In the top stage of a scissor lift, this arm takes the push of the lifting cylinders. Along it, from the middle pivot, 10 mm pins in 14 mm bushes sit at -350, 0 and +350 mm. The -350 end slides in a channel whose back is 21 mm from the pin's axis, and bears up to 225 N.

A flange bearing sits on the inboard face at +245 mm, held by two M10 cap screws 90 mm apart. It pushes across the arm with up to 1,250 N. Another arm passes 2 mm from the outboard face. At -75 mm a gas-spring post stands out inboard, loaded with about 100 N. Its shank steps from 12 to 10 mm and is 20 mm long. A 4 mm keeper pin crosses it 14.6 mm below the inboard face, 6.1 mm toward the sliding end. Two a year.

Between the middle and end pivots the bearing's push bends the arm by 1,250 × 105 × 245 / 350 = 92 N·m. The load at the sliding end adds 225 × 105 = 24 N·m. I stand 40 × 20 × 2 mm tube on edge. Its modulus of 2,220 mm³ gives 52 MPa, well inside what unwelded 6061 bears.

The tube is sawn to 740 mm, 20 mm past each end pin. The sliding end is rounded to 20 mm radius, so it clears the channel's back by 1 mm at every angle.

The neighbouring arm leaves no room for screw heads outside. The M10 screws therefore pass through 17 mm access holes in the outboard wall, and their heads bear inside on the inboard wall.

The spring post is held in both walls, through a 12 mm and a 10 mm seat, so its side load does not hang on one 2 mm wall. The router cuts the pivot, screw and access holes from the outboard side in one set-up, which keeps the pivots in line. It also drills 9.8 mm through both walls for the post. In a jig the inboard wall is then drilled out to 11.8 mm from its own side, the post's seats are reamed to 12 and 10 mm, and the keeper's 4 mm hole is drilled across the narrow sides.

CAD program (CadQuery, mm):

```python
"""Upper inner arm. The origin is on the middle pivot's axis, midway through the tube; -X is toward the sliding end and -Z is inboard."""

import cadquery as cq

SQUARE = 20  # the short side of the rectangular tube
WIDE = 40  # the long side of the rectangular tube
WIDE_WALL = 2
CLEAR_M10 = 11
ROLL_PIN = 4
ARM_SPAN, ARM_END = 700, 20
HALF_SPAN = ARM_SPAN / 2
BUSH_SEAT = 14
BEARING_AT = 245  # from the arm's middle
BEARING_HOLES = 90
ACCESS_D = 17
SHORT_POST_AT = 75
POST_SPIGOT = 12
POST_TAIL = 10
KEEP_GROOVE_D, KEEP_GROOVE, KEEP_AT = 8, 4.2, 14.6  # the groove round the post's shank: its core, its width and its depth below the arm's face; the keeper pin lies in it
KEEP_OFFSET = (KEEP_GROOVE_D + KEEP_GROOVE) / 2

ARM_PINS = [(-HALF_SPAN, 0), (0, 0), (HALF_SPAN, 0)]
BEARING_BOLTS = [(BEARING_AT - BEARING_HOLES / 2, 0), (BEARING_AT + BEARING_HOLES / 2, 0)]

tube = (
    cq.Workplane("YZ", origin=(-HALF_SPAN - ARM_END, 0, 0))
    .rect(WIDE, SQUARE)
    .rect(WIDE - 2 * WIDE_WALL, SQUARE - 2 * WIDE_WALL)
    .extrude(ARM_SPAN + 2 * ARM_END)
)

# the waste round the foot's rounded end
foot = (
    cq.Workplane("XY", origin=(-HALF_SPAN, 0, 0))
    .center(-WIDE / 2, 0)
    .rect(WIDE, 2 * WIDE)
    .extrude(SQUARE, both=True)
    .cut(
        cq.Workplane("XY", origin=(-HALF_SPAN, 0, 0))
        .circle(ARM_END)
        .extrude(SQUARE, both=True)
    )
)

arm = (
    tube.cut(foot)
    .copyWorkplane(cq.Workplane("XY"))
    .pushPoints(ARM_PINS)
    .circle(BUSH_SEAT / 2)
    .extrude(SQUARE, both=True, combine="cut")
    .copyWorkplane(cq.Workplane("XY"))
    .pushPoints(BEARING_BOLTS)
    .circle(CLEAR_M10 / 2)
    .cutBlind(-SQUARE)
    .copyWorkplane(cq.Workplane("XY"))
    .pushPoints(BEARING_BOLTS)
    .circle(ACCESS_D / 2)
    .cutBlind(SQUARE)
)

# the spring post's seat, entered from the inboard face
result = (
    arm.copyWorkplane(cq.Workplane("XY"))
    .pushPoints([(-SHORT_POST_AT, 0)])
    .circle(POST_SPIGOT / 2)
    .cutBlind(-SQUARE)
    .copyWorkplane(cq.Workplane("XY"))
    .pushPoints([(-SHORT_POST_AT, 0)])
    .circle(POST_TAIL / 2)
    .cutBlind(SQUARE)  # the post ends flush in the second wall
    # the pin that keeps the spring post crosses the tube
    .copyWorkplane(cq.Workplane("XZ"))
    .pushPoints([(-SHORT_POST_AT - KEEP_OFFSET, KEEP_AT - SQUARE / 2)])
    .circle(ROLL_PIN / 2)
    .extrude(WIDE, both=True, combine="cut")
)
```
